Two of these work side by side in a hand plane, 4,000 a year in all, and one pattern should serve left and right; each cuts oak and softwood to a width of 8.06 mm and is sharpened on ordinary stones. It lies bevel down on a 45 degree bed that ends 57.5 mm up from the edge, with its side against a rib, and a ridge on the bed, 2.8 mm wide and 0.8 mm high, from 19 to 55 mm up, its near flank 2.57 mm from the rib, has to keep it there within 0.05 mm. A clamp presses on its face with up to 1,290 N from 6 to 9.6 mm up and 850 N at 46 mm, the push reaches 300 N, and the user sets the depth by tapping the top end.

O1 tool steel, hardened to 60 HRC, keeps an edge in oak and still sharpens on ordinary stones. The 28 degree bevel leaves 17 degrees of clearance on the 45 degree bed.

At 2.8 mm thick, the bevel ends 5.3 mm up from the edge, so the clamp's lower point, from 6 mm, presses where the full thickness rests on the bed. The sides are relieved by 3 degrees, so only the top corners touch the groove's walls.

A keyway 3 mm wide and 1 mm deep runs down the middle of the back. With the cutter against the rib, its flank stands 0.04 mm from the ridge. Being central, it suits either side.

The length of 69 mm leaves 11.5 mm above the bed to tap. Blanks are laser cut with stock, grooved while soft, hardened, then ground, so that no thin edge goes through the quench.

The part in OpenSCAD (millimetres):

```openscad
// Cutter.

$fn = 96;

TONGUE = 7.94; // 5/16 inch; also the width of the rib between the cutters
GROOVE = TONGUE + 0.12; // the width of a cutter; the difference is room for glue
BEVEL = 28;
SIDE_RELIEF = 3;
CUTTER_L = 69;
CUTTER_T = 2.8;
CUTTER_CORNER = 1;
KEYWAY_W = 3; // the groove in its back, as on a plough iron
KEYWAY_H = 1;

eps = 0.1;

top = GROOVE / 2;
bottom = top - CUTTER_T * tan(SIDE_RELIEF);
bevel_l = CUTTER_T / tan(BEVEL);

module bevel() {
    rotate([90, 0, 0])
        linear_extrude(2 * GROOVE, center = true)
            polygon([
                [-1, tan(BEVEL)],
                [bevel_l + 1 / tan(BEVEL), -CUTTER_T - 1],
                [-1, -CUTTER_T - 1]
            ]);
}

module keyway() {
    translate([0, -KEYWAY_W / 2, -CUTTER_T - eps])
        cube([CUTTER_L + eps, KEYWAY_W, KEYWAY_H + eps]);
}

// what rounds off a corner of the back end, leaning with the side
module corner() {
    translate([CUTTER_L, top, 0])
        rotate([-SIDE_RELIEF, 0, 0])
            translate([-CUTTER_CORNER, -CUTTER_CORNER, -CUTTER_T - 1])
                linear_extrude(CUTTER_T + 2)
                    difference() {
                        square(CUTTER_CORNER + eps);
                        circle(CUTTER_CORNER);
                    }
}

module cutter() {
    difference() {
        // starts a little early; the bevel trims it to the cutting edge
        translate([-eps, 0, 0])
            rotate([90, 0, 90])
                linear_extrude(CUTTER_L + eps)
                    polygon([
                        [-top, 0],
                        [-bottom, -CUTTER_T],
                        [bottom, -CUTTER_T],
                        [top, 0]
                    ]);
        corner();
        mirror([0, 1, 0]) corner();
        bevel();
        keyway();
    }
}

cutter();
```
